Four dials in a pocket lock need a click at each of ten places. Sizes are in mm: x right and z up from the bottom centre, y back from the dials' common axis.

- The dials are 14 across and 3.9 wide, centred at z=7.7, 15.4, 23.1 and 30.8.
- Each rim has ten notches with flanks at 32° to the rim. The flanks would meet at radius 6.45, but the roots are rounded to 0.6. At rest one notch lies 18° from straight back, towards +x.
- Dials can sit up to 0.3 forward in their play and must not rattle.
- The shell's floor is at y=8.3, with 1.4 studs at x=-7.6, z=11.55, 19.25 and 26.95. The side wall is at x=-10.
- A step should take 1 to 3 N at the rim, alike both ways.
- Damp air, no service; 200,000 locks a year.

One stamped strip serves all four dials, which saves handling four small springs. It is 301 spring steel, 0.15 mm thick, which resists damp and can be formed in a progressive die.

A spine 2.4 mm wide lies flat on the floor, with three 1.5 mm holes for the studs. From it run four fingers, 3.8 mm wide, parted by slots with 0.6 mm corners. Each leaves the floor at x = −5.6 and reaches about 7.6 mm across to its V, so it meets the notch nearly along the tangent and clicks much alike both ways.

The V has the notch's 32° flanks and is set 0.3 mm deeper than the notch, so it still reaches a dial that sits forward. The fingers are bent 3° further than they sit, so they press on it even there. The model shows them as they sit on such a dial, 9° off the floor; the die must leave them at 12° when free. Bends have a 0.8 mm inside radius, over five times the thickness, to avoid cracks.

The step is estimated at 0.9 to 1.8 N, a little light at low friction, and is to be tested.

The model, in OpenSCAD:

```openscad
// Detent leaf, drawn as it sits on dials 0.3 forward, with its fingers 9 degrees off the floor. Free, as formed, they stand at 12 degrees.

$fn = 96;

REAR = 9.8;
FLOOR = 1.5;
STUD_X = -7.6;
STUD_HOLE = 1.5;
DIAL_D = 14;
PITCH = 7.7;
DIGITS = 10;
DIALS = [for (k = [1:4]) PITCH * k];
WEBS = [for (i = [0:len(DIALS) - 2]) DIALS[i] + PITCH / 2];
NOTCH_DEPTH = 0.55;
NOTCH_SLOPE = 32;
NOTCH_R = DIAL_D / 2 - NOTCH_DEPTH;
STEP = 360 / DIGITS;
LEAF_T = 0.15;
LEAF_R = 0.8;
PRELOAD = 0.3;
LEAF_Y = REAR - FLOOR - LEAF_T;  // on the floor, from where a finger meets its notch along the tangent, and clicks alike both ways
SPINE_W = 2.4;
FINGER_W = 3.8;
FINGER_TAIL = 1.7;
SLOT_R = 0.6;
ROOT_X = -5.6;
ROOT_ANGLE = 9;

// The unit vector at an angle from +x.
function heading(angle) = [cos(angle), sin(angle)];

// The middle of a finger from spine to tip, and the angle of each stretch: its V lies in the notch half a digit off the back.
function leaf_line() =
    let (
        off = STEP / 2,
        y = LEAF_Y + LEAF_T / 2,
        angles = [0, -ROOT_ANGLE, -NOTCH_SLOPE - off, NOTCH_SLOPE - off],
        point = heading(90 - off) * (NOTCH_R + LEAF_T / 2 / cos(NOTCH_SLOPE)) - [0, PRELOAD],
        root = [ROOT_X, y],
        along = heading(angles[1]),
        down = heading(angles[2]),
        knee = root + along * (cross(point - root, down) / cross(along, down)),
        tip = point + heading(angles[3]) * FINGER_TAIL
    )
    [[[STUD_X - SPINE_W / 2, y], root, knee, point, tip], angles];

// The arc of one face round a corner, from heading a to heading b.
function bend(corner, a, b, offset) =
    let (
        r = LEAF_R + LEAF_T / 2,
        turn = sign(b - a),
        setback = r * tan(abs(b - a) / 2),
        centre = corner - heading(a) * setback + heading(a + 90) * turn * r,
        steps = ceil(abs(b - a) * $fn / 360)
    )
    [for (i = [0:steps]) centre + heading(a + (b - a) * i / steps + 90) * (offset - turn * r)];

// One face of the leaf: its ends, and between them the arc of each bend.
function leaf_side(offset) =
    let (
        line = leaf_line(),
        points = line[0],
        angles = line[1],
        last = len(points) - 1
    )
    [
        points[0] + heading(angles[0] + 90) * offset,
        for (i = [1:last - 1]) each bend(points[i], angles[i - 1], angles[i], offset),
        points[last] + heading(angles[last - 1] + 90) * offset
    ];

function reversed(list) = [for (i = [len(list) - 1:-1:0]) list[i]];

module leaf() {
    back = leaf_side(LEAF_T / 2);
    front = reversed(leaf_side(-LEAF_T / 2));
    translate([0, 0, DIALS[0] - FINGER_W / 2])
        linear_extrude(DIALS[len(DIALS) - 1] - DIALS[0] + FINGER_W)
            polygon(concat(back, front));
}

module slots() {
    for (z = WEBS)
        translate([STUD_X + SPINE_W / 2 + DIAL_D / 2, 0, z])
            rotate([-90, 0, 0])
                linear_extrude(REAR)
                    offset(r = SLOT_R)
                        offset(delta = -SLOT_R)
                            square([DIAL_D, PITCH - FINGER_W], center = true);
}

module stud_holes() {
    for (z = WEBS)
        translate([STUD_X, 0, z])
            rotate([-90, 0, 0])
                cylinder(d = STUD_HOLE, h = REAR);
}

difference() {
    leaf();
    slots();
    stud_holes();
}
```
